- Four of these posts hold the roof of a small racing quadcopter above its floor.
- Distance between floor and roof: 22 mm.
- At each end an M3 x 6 screw comes through a 2 mm plate. It is tightened to 0.5 N·m.
- Beside the front pair stand two camera supports, 22.05 mm high, which the same screws must clamp. Their nearest edges are 2.85 mm from the posts' axes.
- The front pair stands at 18 mm centres, and a 10 mm lens looks out between them. Allow at most 5.5 mm across the post.
- A battery on the roof presses down with 6.5 N, shared by the four. Crashes add knocks from any side.
- Used outdoors on wet grass, and in plain view.
- 8,000 a year.

A round post with a thread in each end is a bar-turning job. Aluminium 6061-T6 keeps it under 1 g, and anodising protects it on wet grass. The colour is red.

The length is 22.00 mm. The camera supports are 0.05 mm taller, so the screws clamp them before the plates seat on the posts.

At 5 mm across, the front pair leaves 13 mm for the 10 mm lens, and each post clears its camera support by 0.35 mm. The wall outside the M3 thread is then 1 mm. Each screw enters 4 mm after its plate, and the threads are 6 mm deep, so it cannot bottom. A 2.5 mm bore runs right through, and 0.3 mm lead-ins help the screws to start.

A smooth round post would spin in the fingers as a screw is started, so it has a diamond knurl from end to end, 0.1 mm deep. The bar is knurled while still solid, because the wheels would close a thread under a 1 mm wall.

The model, in build123d:

```python
"""Standoff."""

import math
from build123d import *

M3 = 3
M3_PITCH = 0.5
LEAD_IN = 0.3
STANDOFF_D, STANDOFF_L = 5, 22
STANDOFF_THREAD_L = 6
STANDOFF_BORE = M3 - M3_PITCH
STANDOFF_EDGE = 0.2
KNURL_STARTS, KNURL_ANGLE = 20, 15  # diamond knurl from end to end
KNURL_DEPTH, KNURL_FLANK = 0.1, 12  # shallow grooves without the ridges that the wheels raise


def knurl_groove(hand):
    """One V groove of the standoff's knurl; hand is 1 for a right-hand helix and -1 for a left-hand one."""
    r, half = STANDOFF_D / 2, KNURL_DEPTH / math.tan(math.radians(KNURL_FLANK))
    with BuildSketch(mode=Mode.PRIVATE) as vee:
        Polygon((r - KNURL_DEPTH, 0), (r, -half), (r + KNURL_DEPTH, 0), (r, half), align=None)
    twist = math.degrees(STANDOFF_L * math.tan(math.radians(KNURL_ANGLE)) / r)
    return Solid.extrude_linear_with_rotation(vee.face(), (0, 0, 0), (0, 0, STANDOFF_L), hand * twist)


with BuildPart() as standoff:
    with BuildSketch():
        Circle(STANDOFF_D / 2)
    extrude(amount=STANDOFF_L)
    chamfer(standoff.edges().filter_by(GeomType.CIRCLE), STANDOFF_EDGE)
    Hole(STANDOFF_BORE / 2)
    with Locations(Plane.XY.offset(STANDOFF_L), -Plane.XY):
        CounterSinkHole(M3 / 2, M3 / 2 + LEAD_IN, STANDOFF_THREAD_L, 90)
    for hand in (1, -1):
        groove = knurl_groove(hand)
        with PolarLocations(0, KNURL_STARTS, hand * 90 / KNURL_STARTS):
            add(groove, mode=Mode.SUBTRACT)

result = standoff.part
```
